This cover closes the back of a right robot hand, over the control board and its leads. It carries only what the palm shell passes on from a held object, but the hand may rest on it.

Datum: centre of the wrist's joint face; X to the thumb, Y to the fingertips, Z out of the palm.
- Frame underside at z = -12.8, with M2 threads at (-16, 100), (16, 102), (-24, 33) and (12.5, 38).
- The palm shell, 2 mm thick, meets it at z = -1, from x = -50 to 50. Its side screws sit at y = 20, 47 and 81 on the little finger's side and y = 81 on the thumb's, 3 to 11 mm above z = 0.
- Round wrist flange, radius 22.8.
- Control board under the frame, x = -30 to 30 and y = 56 to 92, down to z = -15.5; leads hang to about z = -21.
- The thumb's drive housing dips to z = 0.3 near (26, 19) and needs closing from below. The thumb base covers it from above; its lower edge there lies at z = 7.85, but toward the palm, near (15, 30), a skirt hangs to z = 3.35.
- The thumb's yoke overhangs the side wall at y = 27 to 39; the palm shell must lift off past it.
- A 1.6 mm cable, plug already fitted, leaves at (-49.5, 80, -4.5) and returns at (-45, 63, -16).
- Nothing below z = -25.
- 20 a year, indoors.

At 20 a year, a mould for a handed shell with inward tabs and deep bosses won't pay, so I sinter it in PA12 with a 2 mm wall. Round the wrist it thins, to 1.05 mm at the flange, which lies 0.15 mm behind it and backs it there.

Four bosses, 7.5 mm across, reach up to the frame. Each is counterbored from outside to leave 3.2 mm under the head, so an M2 x 6 screw gets 2.8 mm into the frame. Four tabs stand up inside the palm shell with 1.6 mm pilots for thread-forming screws, which hold the palm shell's sides to them.

Under the yoke the side wall belongs to this shell and rises above the seam. If it belonged to the palm shell, that shell would catch on the yoke when lifted. A trough beside it closes the thumb drive from below. Its floor is only 1.3 mm thick, with the drive's housing 0.3 mm above to back it.

The cable holes are 3.2 mm wide. A 1.8 mm slit runs from each to the seam, so the cable is laid in sideways and its plug never has to pass the hole.

CAD program (CadQuery, mm):

```python
"""Right back shell."""

import cadquery as cq

M2_CLEAR = 2.2
M2_HEAD = 4.3
FORM_PILOT = 1.6
WRIST_R, NECK_L, NECK_END_R, NECK_RISE, NECK_EDGE_R = 24, 23, 24.7, 1.3, 4
FLARE_R, FLARE_ROWS = 20, [(2, -3.6), (7, -4.6), (11, -6.1), (15, -8.6), (20, -11)]  # the blend from the wrist into the little finger's side: y, and x of its centre
FLANGE_R = 22.8
WALL, DECK_Z, SHOULDER_Z, SEAM_Z, BACK_Z = 2, 16, 8, -1, -WRIST_R
DECK_PLAN = [(-16, 13), (-24.5, 19), (-37.5, 39), (-44.5, 55), (-48, 71), (-47.7, 87), (-46, 102), (45.5, 105), (46.5, 70), (37.5, 56.5), (23, 51), (14, 44), (10, 32), (8, 13)]
SHOULDER_PLAN = [(-20, 10), (-29.5, 18.5), (-41.5, 39), (-47.5, 56), (-50, 73), (-49.5, 92), (-47.2, 112), (49.6, 116), (49.3, 69.5), (39.5, 55.5), (26, 49.5), (17, 42), (13.5, 31), (13, 10)]
SEAM_PLAN = [(-21.5, 8), (-31, 18), (-42.5, 39), (-48.3, 56), (-50.3, 74), (-49.9, 96), (-47.7, 118.5), (50.5, 123), (49.7, 68), (41.5, 54.5), (31.5, 47), (26.5, 37), (24.5, 25), (22, 8)]
BACK_PLAN = [(-10, 20), (-19, 25), (-32, 42), (-38.5, 57), (-41, 74), (-40.5, 92), (-38, 109), (40, 113), (41, 69), (34, 59), (26, 51), (20, 42), (16, 32), (10, 20)]
BACK_CURVE = [(SEAM_Z, 0), (-10, 0.06), (-17, 0.24), (-21.8, 0.6), (BACK_Z, 1)]  # height, share of the way from the seam's outline to the back's
PAD_TOP_Z = 26
SIDE_SCREWS = [(-1, 20, 4), (-1, 47, 3), (-1, 81, 11), (1, 81, 11)]  # side, y, z
TAB_W, TAB_T = 7, 5.5
BACK_SCREWS, BACK_BOSS_D, BACK_BOSS_FLOOR = [(-16, 100), (16, 102), (-24, 33), (12.5, 38)], 7.5, 3.2
WIRE_HOLE_D, WIRE_SLIT = 3.2, 1.8  # a slit from each hole to the seam lets a cable in with its plug on
SIDE_WIRE_HOLES = [((-49.5, 80, -4.5), (-6, 7, -2), (0, -1, 1)), ((-45, 63, -16), (7, -7, 1), (-1, 1, 5))]  # place, heading, way of the slit
FRAME_T = 3.8  # the frame's thickness
KNUCKLE_Z = 9.5
HOUSING_W = 19
HOUSING_REAR = -14.5
HOUSING_FRONT = 10.5
HOUSING_BOTTOM = -18.5
FRAME_Z = KNUCKLE_Z + HOUSING_BOTTOM
SWING_AT = (26, 19.4, 17)
SWING_YAW = 8
BASE_HALF = 12.2
BASE_PLAN = [(-12.2, 6.5), (-12.2, -6.8), (1, -18), (9, -16.5), (15.5, -11), (12.2, -7.5), (12.2, 6.5), (7.2, 12.6), (-7.2, 12.6)]  # along the axis, outward
CHIN_TOP, CHIN_ROWS = -9.3, [(-6.5, 12.2, -19.5), (-3, 12.2, -19.5), (1, 3, -18.3), (12.6, 3, -18.3)]  # outward, half width and height of the bottom
SWING_CHEEK_R = 5
SEAM_STEP = (17.2, 27, 39)  # under the yoke's far arm the back shell rises, so that the palm shell lifts off past the thumb: x, and y from and to
SWING_BOTTOM = -16.7
SWING_KEEL = 4.2
SWING_NOSE_W = 10.4
SWING_FOOT_END = -7


def inset(plan, by):
    """A clockwise outline, moved inward."""
    points, out = [cq.Vector(p) for p in plan], []
    for before, p, after in zip(points[-1:] + points, points, points[1:] + points[:1]):
        a, b = ((q - r).normalized().cross(cq.Vector(0, 0, 1)) for q, r in ((p, before), (after, p)))
        out.append(p + (a + b) * (by / (1 + a.dot(b))))
    return out


def plan_wire(plan, z):
    """A palm outline at that height."""
    return (
        cq.Workplane("XY", origin=(0, 0, z))
        .spline(plan[:7])
        .polyline(plan[6:10])
        .spline(plan[9:])
        .close()
        .val()
    )


def from_swing_frame(body):
    """A body of the swing drive's frame, put in its place; the frame's +X points to the right hand's wrist."""
    return body.rotate((0, 0, 0), (0, 0, 1), SWING_YAW - 90).translate(SWING_AT)


SWING_FOOT_Z = FRAME_Z - SWING_AT[2]


def palm_body(upper, wall=0):
    """The palm above or below its seam; with a wall, the room inside it."""
    if upper:
        levels = [(SEAM_PLAN, SEAM_Z), (SHOULDER_PLAN, SHOULDER_Z - wall / 2), (DECK_PLAN, DECK_Z - wall)]
    else:
        levels = [([cq.Vector(a) + (cq.Vector(b) - cq.Vector(a)) * share for a, b in zip(SEAM_PLAN, BACK_PLAN)], z + wall * share) for z, share in BACK_CURVE]
    return cq.Workplane(obj=cq.Solid.makeLoft([plan_wire(inset(plan, wall), z) for plan, z in levels]))


def neck(wall=0):
    """The round wrist; with a wall, the room inside it."""
    rings = [
        cq.Workplane(cq.Plane((0, y, z), (0, 0, -1), (0, 1, 0))).circle(radius).val()
        for y, z, radius in ((0, 0, FLANGE_R + 0.15 if wall > 0 else WRIST_R - wall), (NECK_L - wall, NECK_RISE, NECK_END_R - wall * 0.7))
    ]
    return cq.Workplane(obj=cq.Solid.makeLoft(rings)).edges(">Y").fillet(NECK_EDGE_R - wall)


def flare():
    rings = [
        cq.Workplane(cq.Plane((x, y, NECK_RISE), (1, 0, 0), (0, 1, 0))).circle(FLARE_R).val()
        for y, x in FLARE_ROWS
    ]
    return cq.Workplane(obj=cq.Solid.makeLoft(rings))


def palm_half(upper, wall=0):
    """Palm and wrist on one side of the seam."""
    wrist = neck(wall)
    if not wall:
        wrist = wrist.union(flare())
    side = cq.Workplane("XY", origin=(0, 0, SEAM_Z)).rect(200, 200).extrude(100 if upper else -100)
    return wrist.intersect(side).union(palm_body(upper, wall))


def base_plan(z, more=0):
    """The thumb base's outline in the swing drive's frame."""
    outline = inset([(-s, r) for s, r in BASE_PLAN], -more)
    return cq.Workplane("XY", origin=(0, 0, z)).polyline(outline).close()


def side_screws():
    """Each screw's place on the palm's side, Z pointing out."""
    palm, places = palm_half(True).val(), []
    for side, y, z in SIDE_SCREWS:
        line = cq.Edge.makeLine(cq.Vector(0, y, z), cq.Vector(side * 3 * WRIST_R, y, z))
        hit = max(line.intersect(palm).Vertices(), key=lambda v: side * v.Center().x)
        face = min(palm.Faces(), key=lambda f: f.distance(hit))
        normal = face.normalAt(hit.Center())
        places.append(cq.Plane(hit.Center() - normal * 0.2, normal=normal))
    return places


def seam_step():
    """The stretch of wall under the yoke's far arm, which belongs to the back shell."""
    x, start, end = SEAM_STEP
    return cq.Workplane("XY", origin=(x, start, SEAM_Z)).box(WRIST_R, end - start, SHOULDER_Z - SEAM_Z, centered=False)


def wire_hole(at, way, slit, length):
    """A cable's hole through a shell, with its slit."""
    way, slit = cq.Vector(way).normalized(), cq.Vector(slit)
    plane = cq.Plane(at, slit - way * slit.dot(way), way)
    opening = cq.Workplane(plane).box(WRIST_R, WIRE_SLIT, length, centered=(False, True, True))
    return cq.Workplane(plane).cylinder(length, WIRE_HOLE_D / 2).union(opening)


def keel_section(y, half, keel, bottom, top):
    """A section of the swing housing's sloping underside, or of the chin under it."""
    return (
        cq.Workplane("XZ", origin=(0, y, 0))
        .polyline([(-keel, bottom), (keel, bottom), (half, top), (-half, top)])
        .close()
    )


def chin():
    """The trough that closes the thumb base from below, in the swing drive's frame."""
    sections = [keel_section(y, BASE_HALF, keel, bottom, CHIN_TOP).val() for y, keel, bottom in CHIN_ROWS]
    inside = keel_section(SWING_FOOT_END, HOUSING_W / 2 + 0.4, SWING_KEEL / 2 + 0.1, SWING_BOTTOM - 0.3, CHIN_TOP)
    rear = (
        cq.Workplane("XY", origin=(0, SWING_FOOT_END + 1.6 - HOUSING_W, CHIN_TOP - HOUSING_W))
        .box(2 * HOUSING_W, HOUSING_W, HOUSING_W, centered=(True, False, False))
    )
    room = (
        inside.extrude(-2 * HOUSING_W)
        .union(rear)
        .intersect(swing_nose(0.3).extrude(-2 * SWING_FOOT_Z, both=True))
    )
    return (
        cq.Workplane(obj=cq.Solid.makeLoft(sections, True))
        .intersect(base_plan(0).extrude(-SWING_FOOT_Z, both=True))
        .cut(room)
    )


def make_right_back_shell():
    outside, room, under_palm_shell = palm_half(False), palm_half(False, WALL), palm_body(True, WALL + 0.2)
    trough, screws, frame_under = from_swing_frame(chin()), side_screws(), FRAME_Z - FRAME_T

    wall = palm_body(True).cut(palm_body(True, WALL))
    base = from_swing_frame(base_plan(SEAM_Z - SWING_AT[2], 0.2).extrude(2 * PAD_TOP_Z))
    riser = seam_step().intersect(wall).cut(base)

    tabs = cq.Workplane("XY")
    for place in screws:
        level = cq.Plane(place.origin, (0, 0, 1), (place.zDir.x, place.zDir.y, 0))
        length = place.origin.z - SEAM_Z + TAB_W
        tabs = tabs.add(
            cq.Workplane(level)
            .workplane(offset=-WALL - TAB_T)
            .moveTo((TAB_W - length) / 2, 0)
            .rect(length, TAB_W)
            .extrude(2 * TAB_T)
        )
    tabs = tabs.combine().intersect(under_palm_shell.union(outside))

    shell = outside.union(trough).cut(room).union(tabs).union(riser)
    for hole in SIDE_WIRE_HOLES:
        shell = shell.cut(wire_hole(*hole, 7 * WALL))
    for place in screws:
        shell = shell.cut(cq.Workplane(place).circle(FORM_PILOT / 2).extrude(-(2 * WALL + TAB_T)))
    bosses = (
        cq.Workplane("XY", origin=(0, 0, frame_under))
        .pushPoints(BACK_SCREWS)
        .circle(BACK_BOSS_D / 2)
        .extrude(-(frame_under - BACK_Z - WALL / 2))
    )
    back = cq.Workplane(cq.Plane((0, 0, BACK_Z), (1, 0, 0), (0, 0, -1)))
    return (
        shell.union(bosses)
        .copyWorkplane(back)
        .pushPoints([(x, -y) for x, y in BACK_SCREWS])
        .cboreHole(M2_CLEAR + 0.2, M2_HEAD + 0.2, frame_under - BACK_Z - BACK_BOSS_FLOOR, depth=frame_under - BACK_Z)
    )


def swing_nose(more=0):
    """The swing housing from above: narrow at the nose, where the yoke passes."""
    half, nose, front = HOUSING_W / 2 + more, SWING_NOSE_W / 2 + more, HOUSING_FRONT + more
    return (
        cq.Workplane("XY")
        .polyline([(-half, 2 * HOUSING_REAR), (half, 2 * HOUSING_REAR), (half, SWING_CHEEK_R + more), (nose, front), (-nose, front), (-half, SWING_CHEEK_R + more)])
        .close()
    )


result = make_right_back_shell()
```
